Background: a motor stands out of the inner side of each thigh of a walking robot, close to the turning hip joint. It needs a cover against fingers and snagging. Datum: the centre of the motor's free end; z away from the thigh, x away from the hip.

What it has to suit:
- The motor, 100 mm across and 41 mm long, with M3 threads in its end at (0, ±43.5).
- The hip joint's cup, which comes within 52.5 mm of the motor's axis, and narrows above z = 2.
- A recess in the thigh, 57.5 mm in radius. The motor slides 2.5 mm either way in it when its chain is tensioned, and the cover moves along.
- Four leads of up to 4 mm, which come out of the motor's end between x = −34 and −15 and leave sideways. On the left and right legs they leave to opposite sides.
- A 2 mm cable from the hip joint, which climbs between the cup and the motor and bends in over the motor's end near y = 6, up to about z = 5.
- Knocks by hand; no other load.

Six a year, the same piece for both legs.

A mould for six covers a year makes no sense, so the dome is printed in PA12 powder, then sanded and painted. The wall is 2.3 mm.

Its radius of 54.5 mm leaves about 2 mm round the motor, and with 2.5 mm of sliding still fits the recess. The skirt reaches down 40 mm and stops 1 mm short of the thigh. Above the motor there are almost 28 mm of height, where the leads can bend, with a rounded shoulder that doesn't catch.

The hip's cup comes closer than the skirt, so a notch 28 mm wide is cut there, up to z = 7. The cable from the hip joint comes in through it.

Two bosses stand on the motor's end. Their M3 screws sit in wells, with only 4 mm under the heads, so short screws do.

Both bosses run up into the dome's wall and end flush with its outside. The dome's inside lies at almost 20 over their middle. If they ended at z = 16, each would hang on the wall by a sliver 0.8 mm deep and 6 mm wide, which a knock can break.

A 3 mm pilot hole on each side makes the dome symmetrical. Before the dome goes on, the one that its leg needs is opened to 13 mm with a step drill, and deburred for the leads. The other stays as it is. If both were printed at 13 mm, the idle one would let a fingertip in, and would need a plug.

The part in FreeCAD (millimetres):

```python
"""Hip motor dome. On the motor's lid, in the motor's own axes."""

import math
import FreeCAD as App
import Part
from FreeCAD import Vector

CLEAR = {3: 3.4, 4: 4.5, 5: 5.5, 6: 6.6, 8: 9, 10: 11, 12: 13.5}  # ISO 273
HEAD_ROOM = {3: 6.5, 4: 8, 5: 10, 6: 11, 8: 15, 10: 18}  # DIN 974 counterbores
DRIVE_L = 41
CAN_D = 100
LID_D = 95


def polar(r, angle, x=0, y=0):
    return x + r * math.cos(math.radians(angle)), y + r * math.sin(math.radians(angle))


def circle_of(r, count, start=0, x=0, y=0):
    return [polar(r, start + 360 * k / count, x, y) for k in range(count)]


def counterbored(shape, places, m, head, depth):
    for p in places:
        big = Part.makeCylinder(HEAD_ROOM[m] / 2, head, p, Vector(0, 0, -1))
        small = Part.makeCylinder(CLEAR[m] / 2, depth, p, Vector(0, 0, -1))
        shape = shape.cut(big).cut(small)
    return shape


DOME_SCREWS = circle_of(LID_D / 2 - 4, 2, 90)


def dome(r, skirt, high, shoulder, wall=0):
    """A round cover about z with its rim at -skirt: an arc across its crown, and a tighter one at its shoulder."""
    r, high, shoulder = r - wall, high - wall, shoulder - wall
    start = high - shoulder - 0.16 * (r - shoulder)
    lean = 2 * math.degrees(math.atan(0.16))
    turn = polar(shoulder, 90 - lean, r - shoulder, start)
    middle = polar(shoulder, 35, r - shoulder, start)
    crown = turn[0] / math.sin(math.radians(lean))
    crown_middle = polar(crown, 90 - lean / 2, 0, high - crown)

    top = Vector(0, 0, high)
    side = Vector(r, 0, start)
    turn = Vector(turn[0], 0, turn[1])
    line = Part.makePolygon([top, Vector(0, 0, -skirt), Vector(r, 0, -skirt), side])
    arcs = [
        Part.Arc(side, Vector(middle[0], 0, middle[1]), turn).toShape(),
        Part.Arc(turn, Vector(crown_middle[0], 0, crown_middle[1]), top).toShape(),
    ]
    profile = Part.Face(Part.Wire(line.Edges + arcs))
    return profile.revolve(Vector(0, 0, 0), Vector(0, 0, 1), 360)


r, high = CAN_D / 2 + 4.5, 30
screws = [Vector(x, y, high) for x, y in DOME_SCREWS]

# the room inside; it leaves the screws' bosses standing, up into the wall
room = dome(r, DRIVE_L, high, 20, 2.3)
for p in screws:
    room = room.cut(Part.makeCylinder(10.5 / 2, high, p, Vector(0, 0, -1)))

part = dome(r, DRIVE_L - 1, high, 20).cut(room)
part = part.cut(Part.makeBox(9, 28, DRIVE_L + 7, Vector(-r - 1, -14, -DRIVE_L)))  # clears the hip cup
part = counterbored(part, screws, 3, high - 4, high)
for a in (-120, 120):  # pilots for the cable exit; the one that the leg needs is opened to 13
    out = Vector(*polar(1, a), 0)
    part = part.cut(Part.makeCylinder(3 / 2, 8, Vector(*polar(r + 1, a), 8), out * -1))

result = part.removeSplitter()
Part.show(result)
```
